Four of these gears share the output torque of a 196 N m nutrunner, so 1,600 are needed a year.

- Each meshes with a 22-tooth sun and a fixed 66-tooth ring, module 0.8, 20 degrees, at 17.6 mm from the main axis.
- It turns on a hardened 8 mm pin, tolerance m6, over two needle roller cages (8 x 11 x 10 mm) whose needles run directly in the gear.
- It sits in a carrier window 22.2 mm long. A washer, 14 mm outside and 1 mm thick, keeps each end off the window's face.
- The washers must not fall out of place once the gear is in the window and before the pin goes in.
- Each mesh carries 1.39 kN and the pin 2.8 kN at full torque, in both directions.
- It turns at up to 665 rpm on its pin, in grease.

Both the teeth and the bore are rolling surfaces here, so the gear is hobbed from 16MnCr5, case-hardened, and ground in the bore.

The sun and ring leave (66 - 22)/2 = 22 teeth. The width is 21 mm: two 10 mm cages end to end, plus a 0.5 mm recess at each face. That uses nearly the whole window, which the tooth load needs.

Each recess is 14.2 mm across and takes half of a washer's thickness. Over both washers the gear measures 22 mm, so 0.2 mm of play remains in the window. That is less than the recess is deep, and the washers are captive as soon as the gear is in place.

Since an m6 pin is 0.006 to 0.015 mm over its 8 mm, the bore of 11.03 mm gives the needles 0.015 to 0.024 mm of running play. It leaves 2.3 mm of metal under the tooth roots. At the recesses only 0.7 mm remains, which is why they are so shallow.

CAD program (CadQuery, mm):

```python
"""Planet gear of the third stage, built on its own axis, with one end face at z = 0."""

from math import acos, cos, degrees, pi, radians, sin, tan
import cadquery as cq


def polar(radius, angle):
    return radius * cos(radians(angle)), radius * sin(radians(angle))


MODULE = 0.8
PRESSURE_ANGLE = 20
BACKLASH = 0.04
RING_TEETH = 66
SUN_TEETH = {1: 24, 2: 22, 3: 22}
PLANET_TEETH = {stage: (RING_TEETH - teeth) // 2 for stage, teeth in SUN_TEETH.items()}
NEEDLE_CAGE = {1: (6, 9, 8), 2: (8, 11, 10), 3: (8, 11, 10)}
NEEDLE_ROWS = {1: 1, 2: 1, 3: 2}
CAGE_PLAY = 0.03
PIN_D = {stage: cage[0] for stage, cage in NEEDLE_CAGE.items()}
PLANET_BORE = {stage: cage[1] + CAGE_PLAY for stage, cage in NEEDLE_CAGE.items()}
SIDE_THICK = 1
SIDE_RECESS = 0.5
SIDE_WASHER = {stage: (d + 0.1, d + 6, SIDE_THICK) for stage, d in PIN_D.items()}
FACE_WIDTH = {stage: NEEDLE_ROWS[stage] * cage[2] + 2 * SIDE_RECESS for stage, cage in NEEDLE_CAGE.items()}


def flank(teeth, inner, outer, thicker, steps):
    """Points of an involute flank from the inner to the outer diameter: (radius, degrees from the tooth's middle)."""
    base, involute = MODULE * teeth / 2 * cos(radians(PRESSURE_ANGLE)), lambda angle: tan(angle) - angle
    half = (pi / 2 + thicker / MODULE) / teeth + involute(radians(PRESSURE_ANGLE))
    radii = [inner / 2] + [base + (outer / 2 - base) * (k / steps) ** 1.3 for k in range(steps + 1)]
    return [(r, degrees(half - involute(acos(min(base / r, 1))))) for r in radii]


def toothed(teeth, inner, outer, thicker):
    """The outline of a toothed disc with a tooth on +x."""
    side = flank(teeth, inner, outer, thicker, 2)
    sketch = cq.Workplane("XY").moveTo(*polar(inner / 2, -side[0][1]))
    for middle in (360 / teeth * k for k in range(teeth)):
        left, right = ([polar(r, middle + way * angle) for r, angle in side] for way in (1, -1))
        sketch = (
            sketch.lineTo(*right[1])
            .threePointArc(right[2], right[3])
            .threePointArc(polar(outer / 2, middle), left[3])
            .threePointArc(left[2], left[1])
            .lineTo(*left[0])
            .threePointArc(
                polar(inner / 2, middle + 180 / teeth),
                polar(inner / 2, middle + 360 / teeth - side[0][1]),
            )
        )
    return sketch.close()


def gear(teeth):
    return toothed(teeth, MODULE * (teeth - 2.5), MODULE * (teeth + 2.2), -BACKLASH)


def tip_d(teeth):
    return MODULE * (teeth + 2)


stage = 3
recess = SIDE_WASHER[stage][1] + 0.2

wheel = (
    cq.Workplane("XY")
    .circle(tip_d(PLANET_TEETH[stage]) / 2)
    .extrude(FACE_WIDTH[stage])
    .edges("%CIRCLE")
    .chamfer(0.5)
    .faces("<Z")
    .workplane()
    .hole(recess, SIDE_RECESS)
    .faces(">Z")
    .workplane()
    .hole(recess, SIDE_RECESS)
    .faces(">Z")
    .workplane()
    .hole(PLANET_BORE[stage])
    .edges(cq.selectors.RadiusNthSelector(0))
    .chamfer(0.3)
)
wheel = wheel.intersect(gear(PLANET_TEETH[stage]).extrude(FACE_WIDTH[stage]), clean=True)

result = wheel
```
